This piece joins a robot's forearm gear unit to its wrist and holds the front bearing of a 20 mm drive tube that spins through it; 1,000 a year. With x forward from the gear's output face, it meets that output (76 mm diameter, 12 M4 on 57, 5 mm dowel at radius 28.5); the unit's input shaft, 35 mm in diameter, which spins inside the output and ends at x 1; its fixed case, 90 mm in diameter, which ends at x −4; its fixed 115 mm flange at x −12, with 7 mm screw heads, 4 mm high, on a 102 mm circle; a zeroing pin that reaches the 115 mm diameter at x −8.5; the wrist casting at x 10 (74 mm register to x 14, 66 mm recess to x 18 for the heads of the M4 screws, 51 mm bore beyond, eight M5 at radius 47, 5 mm dowel at 44); a 20 × 32 × 7 bearing at x 97 to 104, clamped by an M40 × 1.5 nut; and a 20 × 30 × 5 oil seal behind it. Seen from the front and counted anticlockwise, both dowels lie at 0°, the rear one midway between two M4; the M5 lie at 9° and 27° to each side of 90° and 270°; and the pin, at the joint's zero, lies at 270°. It carries 137 N m of torque and 450 N m of bending, over a 40 K range.

It rides far out on the arm, so I want it light, and the bearing must run true to the wrist. I turn it from 7075 aluminium, with bearing seat, nut thread and wrist register cut in one chucking.

A flange carries both bolted joints, and a 40 mm snout with a 25 mm bore reaches forward to the bearing. The seat is 0.02 mm tight, because aluminium outgrows a 32 mm steel ring by 0.015 mm over 40 K. It is 6.5 mm deep, so the ring stands 0.5 mm proud and the nut bears on it alone.

At the rear a skirt reaches back over the fixed screw heads, to bring the zeroing notch under its pin. Its 110.4 mm bore clears the heads by 0.7 mm, and its edge clears the flange by 1 mm.

The 76 mm socket centres the hub on the gear, so the rear dowel sits in a radial slot and only sets the angle.

The part in CadQuery (millimetres):

```python
"""Wrist hub. Its axis is z, which points forward; the gear's output face, the brief's x = 0, lies at z = -144."""

import math
import cadquery as cq


def polar(r, angle):
    return r * math.cos(math.radians(angle)), r * math.sin(math.radians(angle))


FOREARM_REACH = 860
CLEAR = {3: 3.4, 4: 4.5, 5: 5.5, 6: 6.6, 8: 9, 10: 11, 12: 13.5, 20: 22}
DOWEL_DEPTH = {5: 7, 6: 7, 8: 11}  # ISO 2338 m6 pins stand half in each piece; their few microns of oversize aren't drawn
SLIP = 0.04  # off the diameter of a pilot or a bonded seat
DOWEL_SLOT_PLAY = (2, 0.04)  # along and across the slot of a dowel that only clocks; its width is held within 0.02
LEAD = 0.5
WARM_GRIP = 0.02  # in the wrist hub's aluminium, which outgrows a ring of 32 by 0.015 over 40 K
NOTCH_DEPTH = 1
NOTCH_LENGTH = 16

ROLL_FLANGE, ROLL_THICK = 115, 9
ROLL_OUT_D, ROLL_OUT_Z = 76, 21
ROLL_OUT_CIRCLE = 57
ROLL_DOWEL = [(28.5, 0)]
BIG_MITRE_BACK = 37
HUB_PILOT = 3
TUBE_BEARING = (20, 32, 7)
A4_X = 695
A4_GAUGE_X = A4_X + ROLL_THICK + 3.5
GEAR_SPACER = 3  # between the A5 tube's front bearing and its gear: room for the lip of the bearing's nut
HUB_SEAL = (20, 30, 5)
TUBE_BEARING_X = FOREARM_REACH - BIG_MITRE_BACK - GEAR_SPACER - TUBE_BEARING[2]
HUB_X, HUB_FACE = A4_X + ROLL_OUT_Z - FOREARM_REACH, -134
HUB_SNOUT = 40
HUB_REGISTER = 74
WRIST_CIRCLE = 94
WRIST_ROWS = (90, 270)
WRIST_STEP = 18
WRIST_HOLES = [polar(WRIST_CIRCLE / 2, a + (k - 1.5) * WRIST_STEP) for a in WRIST_ROWS for k in range(4)]
WRIST_DOWEL = [(44, 0)]

HUB_SHOULDER = TUBE_BEARING_X - FOREARM_REACH
NUT_SEAT = HUB_SHOULDER + TUBE_BEARING[2]  # the outer ring stands proud of the hub's nose, so that the nut bears on it alone
HUB_SKIRT, HUB_NOSE, HUB_RIM = HUB_X - ROLL_OUT_Z + ROLL_THICK + 1, NUT_SEAT - 0.5, HUB_X - HUB_PILOT
SKIRT_BORE, SKIRT_DEPTH = 110.4, 4  # the skirt turns round the heads of the reducer's screws
HUB_SEAT, HUB_SEAL_X = (TUBE_BEARING[1] - WARM_GRIP) / 2, HUB_SHOULDER - 3 - HUB_SEAL[2]
NOSE_THREAD = 13
NOSE_RELIEF = 4
NOSE_RELIEF_D = 37.7
WRIST_HUB = [
    (19, HUB_X),
    (ROLL_OUT_D / 2, HUB_X),
    (ROLL_OUT_D / 2, HUB_RIM + 0.3),
    (ROLL_OUT_D / 2 + 0.3, HUB_RIM),
    (51, HUB_RIM),
    (SKIRT_BORE / 2, HUB_SKIRT + SKIRT_DEPTH),
    (SKIRT_BORE / 2, HUB_SKIRT),
    (ROLL_FLANGE / 2, HUB_SKIRT),
    (ROLL_FLANGE / 2, HUB_SKIRT + 5),
    (53.5, HUB_FACE),
    ((HUB_REGISTER - SLIP) / 2, HUB_FACE),
    ((HUB_REGISTER - SLIP) / 2, HUB_FACE + 2.5),
    (HUB_REGISTER / 2 - LEAD, HUB_FACE + 3),
    (HUB_SNOUT / 2 + 2, HUB_FACE + 3),
    (HUB_SNOUT / 2, HUB_FACE + 5),
    (HUB_SNOUT / 2, HUB_NOSE - NOSE_THREAD - NOSE_RELIEF),
    (NOSE_RELIEF_D / 2, HUB_NOSE - NOSE_THREAD - NOSE_RELIEF),
    (NOSE_RELIEF_D / 2, HUB_NOSE - NOSE_THREAD),
    (HUB_SNOUT / 2, HUB_NOSE - NOSE_THREAD),
    (HUB_SNOUT / 2, HUB_NOSE - 1),
    (HUB_SNOUT / 2 - 1, HUB_NOSE),
    (HUB_SEAT + LEAD, HUB_NOSE),
    (HUB_SEAT, HUB_NOSE - LEAD),
    (HUB_SEAT, HUB_SHOULDER),
    (HUB_SEAL[1] / 2, HUB_SHOULDER),
    (HUB_SEAL[1] / 2, HUB_SEAL_X),
    (12.5, HUB_SEAL_X),
    (12.5, HUB_X + 2),
    (19, HUB_X + 2),
]

hub = cq.Workplane("XZ").polyline(WRIST_HUB).close().revolve(360, (0, 0), (0, 1))

# A4 output screws
output_screws = (
    cq.Workplane("XY", origin=(0, 0, HUB_X - 1))
    .polarArray(ROLL_OUT_CIRCLE / 2, 15, 360, 12)
    .circle(CLEAR[4] / 2)
    .extrude(HUB_FACE + 3 - HUB_X + 1)
)

# wrist screws, M5
wrist_screws = (
    cq.Workplane("XY", origin=(0, 0, HUB_RIM - 1))
    .pushPoints(WRIST_HOLES)
    .circle(5 / 2)
    .extrude(HUB_FACE + 2 - HUB_RIM + 1)
)

# dowel slot
dowel_slot = (
    cq.Workplane("XY", origin=(0, 0, HUB_X))
    .pushPoints(ROLL_DOWEL)
    .slot2D(5 + DOWEL_SLOT_PLAY[0], 5 + DOWEL_SLOT_PLAY[1])
    .extrude(DOWEL_DEPTH[5])
)

# A4 notch
notch = (
    cq.Workplane("XY", origin=(0, -ROLL_FLANGE / 2, A4_GAUGE_X - FOREARM_REACH))
    .polyline([(0, NOTCH_DEPTH), (-2 * NOTCH_DEPTH, -NOTCH_DEPTH), (2 * NOTCH_DEPTH, -NOTCH_DEPTH)])
    .close()
    .extrude(NOTCH_LENGTH / 2, both=True)
)

# dowel, with the drill's point under it
dowel = (
    cq.Workplane("XZ", origin=(*WRIST_DOWEL[0], HUB_FACE))
    .polyline([
        (0, -DOWEL_DEPTH[5] - 1.45),
        (2.4, -DOWEL_DEPTH[5]),
        (5 / 2, -DOWEL_DEPTH[5]),
        (5 / 2, 1),
        (0, 1),
    ])
    .close()
    .revolve(360, (0, 0), (0, 1))
)

result = hub.cut(output_screws).cut(wrist_screws).cut(dowel_slot).cut(notch).cut(dowel)
```
